- Keeps splashes and steam out of the opening through which microwaves enter an oven's cavity.
- The opening is 78 x 90 mm, in the cavity's flat steel ceiling. Take its centre as the datum, x across and y front to back.
- Above the ceiling, the waveguide's flange covers x = ±66, so nothing can be fixed through the roof inside that.
- The ceiling has four 4 mm holes at x = ±76, y = ±45, for nylon push rivets with 3.9 mm stems.
- A stirrer's screw head turns 5.5 mm above the ceiling's lower face.
- It must let 2,450 MHz through with little loss, stand steam and wiping, and come off for replacement from inside the cavity.
- It carries only its own weight.
- 20,000 a year, at low cost.

Anything over this opening sits in the full microwave field, so it must be a low-loss insulator. Polypropylene sheet of 1 mm does that cheaply and can be wiped. Its weakness is heat: hot fat may mark it, which is one reason why it comes off on push rivets.

The cover is 172 x 112 mm. The width follows from the rivets, which have to stand outside the waveguide's flange; 10 mm of sheet remain beyond their centres. From front to back it overlaps the opening by 11 mm at each edge.

The rivet holes are 5 mm for 3.9 mm stems, so the sheet can grow when warm without buckling.

A flat shape with 8 mm corners is cut on a steel-rule die, which needs no mould.

The model, in FreeCAD:

```python
"""Waveguide cover, in the whole oven's coordinates: the opening's centre lies at x = 0, y = 210, and the ceiling's lower face at z = 285."""

import FreeCAD as App
import Part
from FreeCAD import Vector

SHEET = 1
CEILING = 285
FEED_Y = 210
CLEAR = 4

cover = Part.makeBox(172, 112, SHEET, Vector(-172 / 2, FEED_Y - 112 / 2, CEILING - SHEET))
upright = [e for e in cover.Edges if e.BoundBox.ZLength > SHEET / 2]
cover = cover.makeFillet(8, upright)

holes = [
    Part.makeCylinder((CLEAR + 1) / 2, SHEET + 2, Vector(x, FEED_Y + y, CEILING - SHEET - 1))
    for x in (-76, 76)
    for y in (-45, 45)
]
cover = cover.cut(holes)

result = cover
Part.show(result)
```
